This is the fixed body of an outer-rotor servo motor. Stations run from the bracket seat, positive rearward.

- Bracket: 70 mm hole, six M4 on an 80 mm circle and, if over 2 mm thick, a 22 mm notch for the socket's plug; or four M4 from the rear on a 30 mm square.
- Stator: bore 52 mm, flat 25 mm off axis, from -33 to -8.5. Windings reach -6.3 and need 1.5 mm to bulge.
- Bearings 20 × 32 × 7: front faces at -29 and -9. The front one locates, held by retaining compound; the rear one slides on a 1.6 mm spring.
- Drum: 89 mm outside, rim at -4, mouth bore 86.8 mm, 3.5 mm deep. Keep dust out.
- Board: underside at 7.3, M2 screws at ±14, ±24.5 mm. Its socket, 19.9 mm wide, hangs 5.5 mm below and faces sideways.
- Cover: seat at 10, spigot 66.4 mm across and 0.8 mm long, M2.5 screws on a 62 mm circle.
- Lead plugs, up to 10 × 1.8 mm, pass from winding to board through a sleeve with a 0.4 mm wall.
- Loads: 320 N, 4.5 N m, 12 W of heat.
- 1,500 a year.

Bearings, stator and bracket must share one axis and shed heat, so one piece of 6061-T6 is turned, milled and anodised. At 1,500 a year it needs no casting tool.

The hub is 51.92 mm across with a flat at 24.92 mm, leaving room for bonding compound. Its 10 mm wall carries heat. Both bearing seats are 32.005 to 32.025 mm, so the rear ring can slide. The 28.6 mm bore between them leaves shoulders for the front ring and the spring.

An 86 mm spigot enters the drum's mouth with 0.4 mm radial clearance as a dust labyrinth. It also gives the flange depth for 5 mm of blind M4 thread, so no screw reaches the drum. These holes need flat bottoms: at 6.1 mm they leave 0.7 mm of metal, which the 1 mm point of an ordinary drill would pierce. A trough leaves 1.8 mm behind the windings.

The 69 mm housing passes the bracket. Four ribs carry the rear and cover threads, and ledges carry the board. A 22 mm opening in a flat takes the socket, and a 13 × 3.8 mm floor slot takes the plugs.

The model, in build123d:

```python
"""Base."""

import math
from build123d import *

BODY_D = 89
FLANGE_T = 3.5
FLANGE_CHAMFER = 0.7
FLANGE_PCD, FLANGE_HOLES = 80, 6
FLANGE_THREAD = (5, 6.1)  # thread and drill depth: blind, so that no screw reaches the drum
HOUSING_D, HOUSING_H = 69, 10
FLAT_Y = 32  # connector flat, under the axis
CHAMFER = 0.5
LEAD_IN = 0.3
EDGE = 0.15
ROOT_R = 0.2  # between housing and flange
MOUNT_SQUARE = 30
COVER_PCD = 62
M2, M2_5, M4 = (2, 0.4, 1.6, 2.4), (2.5, 0.45, 2.05, 2.9), (4, 0.7, 3.3, 4.6)
STATOR_BORE = 52
STACK_REAR_Z = -8.5
KEY_FLAT = 25  # from the axis; keys the stack to the hub
BEARING_D = 32
BEARING_W = 7
BEARING_SEAT_D = BEARING_D + 0.02
FRONT_BEARING_Z, REAR_BEARING_Z = -29, -9
SHOULDER_BORE = 28.6
WASHER_H = 1.6  # as fitted; 3 when free, 35 N a mm
WASHER_Z = REAR_BEARING_Z - WASHER_H
FLOOR_Z = REAR_BEARING_Z + BEARING_W
LABYRINTH_D, LABYRINTH_Z = 86, -6.8  # this spigot also closes the flange's holes
TROUGH_D, WEB_Z = 74.6, -4.5  # room for the end turns to bulge
STACK_PLAY = 0.08
HUB_D, HUB_FLAT, HUB_Z, HUB_MOUTH_D = STATOR_BORE - STACK_PLAY, KEY_FLAT - STACK_PLAY, FRONT_BEARING_Z, 32.6
STACK_SEAT_D = 53.6
RELIEF_W, RELIEF_DEEP = 1.5, 0.3
CAVITY_D, FLAT_WALL, CAVITY_R = 64, 2, 3.2
RIB_W = 8
REGISTER_D = 66.5
REGISTER_DEEP = 0.8
RIB_Z = HOUSING_H - REGISTER_DEEP
CHANNEL_W, SILL_Z = 22, 1.5
LEAD_SLOT_X, LEAD_SLOT_L, LEAD_SLOT_W, LEAD_SLOT_TURN = 29.1, 13, 3.8, 20  # with its sleeve in, it passes the plugs
MOUNT_THREAD, COVER_THREAD, BOARD_THREAD = (6.5, 8.5), (7.5, 9.5), (5.5, 7)  # thread and drill depth
BOARD_T = 1.6
BOARD_TOP_Z = 8.9
BOARD_Z = BOARD_TOP_Z - BOARD_T
BOARD_SCREW_X, BOARD_SCREW_Y = 14, 24.5
UP = (Align.CENTER, Align.CENTER, Align.MIN)


def circle_of(pcd, count, start=0):
    return [(pcd / 2 * math.cos(a), pcd / 2 * math.sin(a)) for a in (math.radians(start + 360 * k / count) for k in range(count))]


FLANGE_AT = circle_of(FLANGE_PCD, FLANGE_HOLES)
MOUNT_AT = circle_of(MOUNT_SQUARE * math.sqrt(2), 4, 45)
COVER_AT = circle_of(COVER_PCD, 4, 45)
BOARD_AT = [(i * BOARD_SCREW_X, k * BOARD_SCREW_Y) for i, k in ((1, 1), (-1, 1), (-1, -1), (1, -1))]
BASE_SECTION = [
    (REGISTER_D, RIB_Z), (REGISTER_D, HOUSING_H, LEAD_IN), (HOUSING_D, HOUSING_H, EDGE), (HOUSING_D, 0),
    (BODY_D, 0, FLANGE_CHAMFER), (BODY_D, -FLANGE_T, EDGE), (LABYRINTH_D, -FLANGE_T), (LABYRINTH_D, LABYRINTH_Z, LEAD_IN),
    (TROUGH_D, LABYRINTH_Z, CHAMFER), (TROUGH_D, WEB_Z), (STACK_SEAT_D, WEB_Z), (STACK_SEAT_D, STACK_REAR_Z, LEAD_IN),
    (HUB_D - 2 * RELIEF_DEEP, STACK_REAR_Z), (HUB_D - 2 * RELIEF_DEEP, STACK_REAR_Z - RELIEF_W), (HUB_D, STACK_REAR_Z - RELIEF_W), (HUB_D, HUB_Z, CHAMFER),
    (BEARING_SEAT_D, HUB_Z, LEAD_IN), (BEARING_SEAT_D, FRONT_BEARING_Z + BEARING_W), (SHOULDER_BORE, FRONT_BEARING_Z + BEARING_W), (SHOULDER_BORE, WASHER_Z),
    (BEARING_SEAT_D, WASHER_Z), (BEARING_SEAT_D, FLOOR_Z - CHAMFER), (HUB_MOUTH_D, FLOOR_Z), (HUB_MOUTH_D, RIB_Z)]


def chamfered(corners):
    """The corners of a half section as (radius, station), each chamfer drawn out."""
    points = [Vector(c[0] / 2, c[1]) for c in corners]
    out = []
    for k, (corner, p) in enumerate(zip(corners, points)):
        beside = (points[k - 1], points[(k + 1) % len(points)])
        out += [p + (q - p).normalized() * corner[2] for q in beside] if len(corner) > 2 else [p]
    return [(p.X, p.Y) for p in out]


def half_section(corners):
    with BuildSketch(Plane.XZ) as sketch:
        Polygon(*chamfered(corners), align=None)
    return sketch.sketch


def tapped(thread, depth, drilled=0):
    """Tapped holes at the current locations, with countersunk mouths."""
    major, _, core, mouth = thread
    CounterSinkHole(major / 2, mouth / 2, depth, 90)
    if drilled:
        Hole(core / 2, drilled)


def clover(inset=0, flat=True):
    """Room of the driver: the housing's bore, less its flat and the four ribs that carry the rear threads."""
    with BuildSketch() as room:
        Circle(CAVITY_D / 2 - inset)
        if flat:
            with Locations((0, -FLAT_Y + FLAT_WALL)):
                Rectangle(CAVITY_D, FLAT_Y, align=(Align.CENTER, Align.MAX), mode=Mode.SUBTRACT)
        with PolarLocations(math.hypot(*MOUNT_AT[0]) + FLAT_Y / 2, len(MOUNT_AT), 45):
            SlotCenterToCenter(FLAT_Y, RIB_W + 2 * inset, mode=Mode.SUBTRACT)
        fillet([v for v in room.vertices() if math.hypot(v.X, v.Y) > CAVITY_D / 2 - 1 and v.Y > -FLAT_Y + FLAT_WALL + 1], CAVITY_R - inset)
    return room.sketch


def well():
    """The deep part of that room: the four ledges for the board are left standing beside a channel."""
    with BuildSketch() as room:
        add(clover())
        for x, y in MOUNT_AT:
            Polygon((math.copysign(CHANNEL_W / 2, x), y), (x, y), (3 * x, 3 * y), (math.copysign(CHANNEL_W / 2, x), 3 * y), align=None, mode=Mode.SUBTRACT)
        fillet([v for v in room.vertices() if abs(abs(v.X) - CHANNEL_W / 2) < 0.01 and abs(v.Y) > BOARD_SCREW_Y], CAVITY_R)
    return room.sketch


with BuildPart() as base:
    revolve(half_section(BASE_SECTION), Axis.Z)
    fillet(base.edges().filter_by_position(Axis.Z, 0, 0).filter_by(GeomType.CIRCLE).sort_by(SortBy.RADIUS)[0], ROOT_R)
    with Locations((0, -FLAT_Y, 0)):  # connector flat
        Box(HOUSING_D, FLAT_Y, HOUSING_H, align=(Align.CENTER, Align.MAX, Align.MIN), mode=Mode.SUBTRACT)
    extrude(Pos(0, 0, BOARD_Z) * clover(), HOUSING_H, dir=(0, 0, 1), mode=Mode.SUBTRACT)
    extrude(Pos(0, 0, FLOOR_Z) * well(), HOUSING_H, dir=(0, 0, 1), mode=Mode.SUBTRACT)
    with Locations((0, -FLAT_Y, SILL_Z)):  # opening for the sockets
        Box(CHANNEL_W, CHANNEL_W, HOUSING_H, align=UP, mode=Mode.SUBTRACT)
    with BuildSketch(Plane.XY.offset(FLOOR_Z)):  # way of the leads
        with PolarLocations(LEAD_SLOT_X, 1, LEAD_SLOT_TURN):
            SlotOverall(LEAD_SLOT_L, LEAD_SLOT_W, rotation=90)
    extrude(amount=WEB_Z - FLOOR_Z, mode=Mode.SUBTRACT)
    with Locations((0, HUB_FLAT, HUB_Z)):  # the flat that keys the stack
        Box(HUB_D, HUB_D / 2, STACK_REAR_Z - HUB_Z, align=(Align.CENTER, Align.MIN, Align.MIN), mode=Mode.SUBTRACT)
    with Locations(*FLANGE_AT):  # mounting face: 6 x M4 on an 80 mm circle
        tapped(M4, *FLANGE_THREAD)
    with Locations(*[(x, y, RIB_Z) for x, y in MOUNT_AT]):  # rear mounting: 4 x M4 on a 30 mm square, under the cover's holes
        tapped(M4, *MOUNT_THREAD)
    with Locations(*[(x, y, RIB_Z) for x, y in COVER_AT]):
        tapped(M2_5, *COVER_THREAD)
    with Locations(*[(x, y, BOARD_Z) for x, y in BOARD_AT]):
        tapped(M2, *BOARD_THREAD)

result = base.part
```
